Opposite its driven shaft, a servo has a fixed plastic post that supports the far cheek of a bracket. We need the disc between post and bracket: it is screwed to the bracket and swings freely through 300°.

Measured outward from the post's flat collar, which is 8 mm across: the post is 6 mm in diameter and ends at 3.7 mm. A 3 mm screw with a 7 mm washer under its head, 0.5 mm thick, is driven tight against the post's end. The bracket's cheek lies at 4.2 mm; it has an 8 mm hole in the middle and four holes on a 14 mm circle for 2 mm self-tapping screws. The housing's face is 1.7 mm behind the collar; round the collar, a boss 13.2 mm across rises from that face to 0.4 mm behind the collar.

Side load is up to 60 N. It runs dry, indoors. Yearly need: 30,000.

This disc is a plain bearing that runs dry on plastic, so it is moulded in acetal, which slides well without grease. The pressure is low: without its 0.3 mm lead-in the bore bears on 3.2 mm, and 60 N/(6 × 3.2 mm) = 3.1 MPa. A 6.2 mm bore gives 0.2 mm of play, which also forgives a bracket whose two cheeks are not quite in line.

The screw must hold the disc without clamping it. The hub is 4.2 mm high, from collar to bracket. A recess 7.4 mm wide and 0.7 mm deep takes the washer, so the bore is 3.5 mm long on a 3.7 mm post. The tight screw leaves 0.2 mm of end play. The washer ends flush with the bracket's face, and the head stands in the cheek's 8 mm hole.

The disc is a cup with a 1.5 mm face, 18 mm across there and 19.2 mm at its flared rim. Four spokes carry the screw holes and give them 3.3 mm of depth. The rim stays 2.4 mm from the housing's face, and the spokes 1.3 mm from its boss. The screw holes go right through, so a bracket screw may stand out of its spoke by 1 mm at most.

CAD program (FreeCAD, mm):

```python
"""Idler horn."""

from math import radians, tan

import FreeCAD as App
import Part
from FreeCAD import Vector

DRAFT = 0.5
SLOPE = tan(radians(DRAFT))
WALL = 1.5
THIN_WALL = 1.2
INSIDE_R = 0.4
FLOOR = WALL
LEAD_IN = 0.3
HOLE_D = 1.8  # the bracket holes are cored 0.1 less at their narrow end, for 2 mm self-tapping screws
HORN_D, HORN_FLARE, HORN_HUB_D, HORN_RECESS_D = 18, 0.6, 9.6, 7.4
HORN_PCD, HORN_SPOKE, HORN_BOSS_DROP = 14, 3.6, 0.2
HORN_HOLES = [(HORN_PCD / 2 * x, HORN_PCD / 2 * y) for x, y in ((1, 0), (0, 1), (-1, 0), (0, -1))]  # for the U-bracket
IDLER_RIM, IDLER_HUB, IDLER_RECESS, IDLER_BORE = 3.5, 4.2, 0.7, 6.2


def drafted(length, width, z, height):
    """Centred rectangular block standing on the height z, its sides leaning in."""
    sections = []
    for rise in (0, height):
        x = length / 2 - SLOPE * rise
        y = width / 2 - SLOPE * rise
        corners = [Vector(-x, -y, z + rise), Vector(x, -y, z + rise), Vector(x, y, z + rise), Vector(-x, y, z + rise)]
        sections.append(Part.makePolygon(corners + corners[:1]))
    return Part.makeLoft(sections, True, True)


def turned(*corners):
    """Round feature about Z, from the corners (radius, z) of its half section."""
    points = [Vector(r, 0, z) for r, z in corners]
    half = Part.Face(Part.makePolygon(points + points[:1]))
    return half.revolve(Vector(0, 0, 0), Vector(0, 0, 1), 360)


def socket(diameter, mouth, floor, lead_in=LEAD_IN):
    """Cutter for a straight seat with a lead-in, open at the top."""
    r = diameter / 2
    return turned((0, mouth), (r + lead_in, mouth), (r, mouth - lead_in), (r, floor), (0, floor))


def cored(places, diameter, narrow):
    """Cutters for holes with draft, of that diameter at the height narrow and widening down to z = 0."""
    r = diameter / 2
    return [Part.makeCone(r + SLOPE * narrow, r, narrow, Vector(x, y, 0)) for x, y in places]


def horn(rim, hub, recess):
    """Cupped disc with four bracket holes; z = 0 is the face that takes the bracket."""
    edge = HORN_D / 2
    disc = turned((0, 0), (edge - LEAD_IN, 0), (edge, LEAD_IN), (edge + 0.1, rim - 0.9), (edge + HORN_FLARE, rim - 0.4), (edge + HORN_FLARE, rim),
                  (edge - THIN_WALL + 0.1, rim), (edge - THIN_WALL, FLOOR), (HORN_HUB_D / 2 + 0.1, FLOOR),
                  (HORN_HUB_D / 2, hub), (0, hub))
    inside = [e for e in disc.Edges if isinstance(e.Curve, Part.Circle) and abs(e.Curve.Center.z - FLOOR) < 0.01]
    disc = disc.makeFillet(INSIDE_R, inside)

    height = rim - HORN_BOSS_DROP - FLOOR
    spokes = drafted(HORN_D - THIN_WALL, HORN_SPOKE, FLOOR, height)
    spokes = spokes.fuse(drafted(HORN_SPOKE, HORN_D - THIN_WALL, FLOOR, height)).removeSplitter()
    disc = disc.fuse(spokes).removeSplitter()

    for hole in cored(HORN_HOLES, HOLE_D - 0.1, rim) + cored([(0, 0)], HORN_RECESS_D, recess):
        disc = disc.cut(hole)
    return disc


idler = horn(IDLER_RIM, IDLER_HUB, IDLER_RECESS)
idler = idler.cut(socket(IDLER_BORE, IDLER_HUB, IDLER_RECESS))

result = idler.removeSplitter()
Part.show(result)
```
